A turret with rollers works against a cam 150 mm above it. This part carries the turret's bearings in the housing and sets its distance from the cam.

- Datum: the housing barrel's front face, 124 mm across; lengths run inward.
- Barrel: 100 mm bore, its axis 0.5 mm to one side of the turret's, square to the line toward the cam; six M6 threads on a 112 mm circle.
- Bearings: two tapered roller bearings 55 × 90 × 23, backs of the outer rings at 26 and 66 mm, facing each other.
- In front: a nose with a 90 mm spigot, 8 mm long, whose O-ring seals in this part's bore, and six M6 screws that pass through to the barrel.
- Setting: at least 0.1 mm to and from the cam, from outside, with the gearbox closed and full of oil.
- Load: 4.7 kN at the rollers, 149 mm inward.
- Coolant mist outside. 150 a year.

Fine adjustment from outside suggests an eccentric. The spigot is turned 0.5 mm off the axis of the bearing seats. Turning the tube 15° either way moves the turret 0.5 × sin 15° = 0.13 mm to or from the cam, and sideways by only 0.02 mm.

The 10 mm flange lies between barrel and nose. Six curved slots let it turn round the M6 screws, which then clamp it, and six notches in its rim take a hook spanner.

C45 keeps the wall stiff, which is only about 4.5 mm at its thinnest over the bearings and 3.4 mm under the O-ring's groove. The tube is turned from hollow bar, with the spigot cut in eccentric jaws. Both bearing seats are ground in one holding, so that they stay in line. Between them the bore narrows to 80 mm, and its shoulders back the two outer rings.

An O-ring on the spigot keeps the oil in while the tube is turned. Zinc protects the surfaces outside the fits.

CAD program (CadQuery, mm):

```python
"""Bearing tube. z runs outward from the plane of the turret's rollers; the barrel's front face is at z = 149. x points to the cam."""

import math

import cadquery as cq

CAM_Y = 25
SLIP = 0.02
N7 = 0.03
TURRET_BEARING = (55, 90, 23)
CORD_DEPTH = 1.15
CORD_W = 2.15
BARREL_D = 124
FRONT_Y = 174
BEARING_Z = (60, 146)  # back faces of the two cones
TUBE_D, TUBE_PCD, TUBE_T, TUBE_BORE, M6_HOLE = 100, 112, 10, 80, 6.6
ECCENTRIC, TUBE_TURN = 0.5, 15  # turned in its slots, the eccentric spigot moves the turret 0.13 to or from the cam; the nose's screws clamp it
NOTCH_W, NOTCH_DEPTH = 6, 4  # for a hook spanner
TUBE_Z = (BEARING_Z[0] + 5, FRONT_Y - CAM_Y, FRONT_Y - CAM_Y + TUBE_T)  # inner end, the two faces of the flange
TUBE_RING, SPIGOT_BLANK = TUBE_Z[1] - 12, TUBE_D + 4 * ECCENTRIC
TUBE_SPIGOT = [(TUBE_D - 2, TUBE_Z[0]), (TUBE_D - SLIP, TUBE_Z[0] + 2), (TUBE_D - SLIP, TUBE_Z[1])]
TUBE_OUT = [(SPIGOT_BLANK, TUBE_Z[0]), (SPIGOT_BLANK, TUBE_Z[1]), (BARREL_D, TUBE_Z[1]), (BARREL_D, TUBE_Z[2] - 0.5), (BARREL_D - 1, TUBE_Z[2])]
CUP_SEAT, CUP_BACKS = TURRET_BEARING[1] - N7, (BEARING_Z[0] + TURRET_BEARING[2], BEARING_Z[1] - TURRET_BEARING[2])
TUBE_IN = [(CUP_SEAT + 2, TUBE_Z[0]), (CUP_SEAT, TUBE_Z[0] + 1), (CUP_SEAT, CUP_BACKS[0]), (TUBE_BORE, CUP_BACKS[0]), (TUBE_BORE, CUP_BACKS[1]),
           (CUP_SEAT, CUP_BACKS[1]), (CUP_SEAT, TUBE_Z[2] - 1.5), (CUP_SEAT + 1.5, TUBE_Z[2])]


def turned(outside, inside):
    """Turned piece from (diameter, z) points."""
    points = [(d / 2, z) for d, z in [*outside, *inside[::-1]]]
    return cq.Workplane("XZ").polyline(points).close().revolve(360, (0, 0, 0), (0, 1, 0))


def band(inner, outer, z, width):
    return turned([(outer, z), (outer, z + width)], [(inner, z), (inner, z + width)])


def ring_groove(d, z):
    return band(d - 2 * CORD_DEPTH, d + 1, z, CORD_W)


def tube_slot():
    def at(r, angle):
        return r * math.cos(math.radians(angle)), r * math.sin(math.radians(angle))

    inner, outer = (TUBE_PCD - M6_HOLE) / 2, (TUBE_PCD + M6_HOLE) / 2
    return (
        cq.Workplane("XY", origin=(0, 0, TUBE_Z[1]))
        .moveTo(*at(outer, -TUBE_TURN))
        .threePointArc((outer, 0), at(outer, TUBE_TURN))
        .tangentArcPoint(at(inner, TUBE_TURN), relative=False)
        .threePointArc((inner, 0), at(inner, -TUBE_TURN))
        .tangentArcPoint(at(outer, -TUBE_TURN), relative=False)
        .close()
        .extrude(TUBE_T)
    )


tube = turned(TUBE_OUT, TUBE_IN)
for waste in (turned([(BARREL_D, z) for z in TUBE_Z[:2]], TUBE_SPIGOT), ring_groove(TUBE_D, TUBE_RING)):
    tube = tube.cut(waste.translate((0, ECCENTRIC, 0)))

slot = tube_slot()
for i in range(6):
    tube = tube.cut(slot.rotate((0, 0, 0), (0, 0, 1), 60 * i))

notches = (
    cq.Workplane("XY", origin=(0, 0, TUBE_Z[1]))
    .polarArray(BARREL_D / 2, 30, 360, 6)
    .slot2D(2 * NOTCH_DEPTH, NOTCH_W)
    .extrude(TUBE_T)
)
tube = tube.cut(notches)

result = tube
```
